Battery and signal leads leave a quadcopter's hollow arm at its sawn inner end, where vibration would saw them against the edge; this piece guards them. The tube is 30 mm outside and 27 mm inside, a post in a 7.1 mm hole crosses it 12 mm in from the end, and flat plates pass 16 mm above and below its centre line. A plug of 10.2 x 5.2 mm, already on its leads, must pass through, and the piece has to stay put in flight yet come out by hand for repairs; 4,000 a year.

A soft lining that is squeezed into the bore and grips by pressing outward needs no glue and pulls out again. TPE does this, and is injection moulded in one shot.

The sleeve is 27.4 mm across for a 27 mm bore, so it goes in 0.4 mm tight. A low barb near its inner end adds 0.2 mm on the radius to resist creeping out. Beyond the barb the end tapers, to find the bore.

The sleeve reaches 5 mm in. The post's hole starts 8.4 mm from the end, so the two stay clear. A flange 1.5 mm thick covers the sawn edge. It is 30 mm across, flush with the tube and clear of both plates.

The wall is 1.5 mm, which leaves a hole of about 24 mm for plug and leads. The mouth is rounded by 0.8 mm where the leads bend over it.

The model, in build123d:

```python
"""Tube bush. Keeps the leads off the cut edge of the tube. Its flange lies on z = 0."""

import math
from build123d import *

DRAFT = 1
TUBE_D, TUBE_WALL = 30, 1.5
BUSH_FLANGE, BUSH_L, BUSH_WALL, BUSH_GRIP, BUSH_BARB = 1.5, 5, 1.5, 0.4, 0.2
LEAN = math.tan(math.radians(DRAFT))


def half_section(*points):
    """The face of a round piece's half section (radius, z), ready to revolve about z."""
    return Face(Wire.make_polygon([(r, 0, z) for r, z in points]))


seat = TUBE_D / 2 - TUBE_WALL + BUSH_GRIP / 2
bore, top = seat - BUSH_WALL, BUSH_FLANGE + BUSH_L
with BuildPart() as bush:
    revolve(half_section((bore, 0), (TUBE_D / 2, 0), (TUBE_D / 2, BUSH_FLANGE), (seat, BUSH_FLANGE), (seat, top - 2),
                         (seat + BUSH_BARB, top - 1.7), (seat - 0.6, top), (bore - top * LEAN, top)), Axis.Z)
    fillet(bush.edges().group_by(Axis.Z)[0].sort_by(SortBy.RADIUS)[0], 0.8)

result = bush.part
```
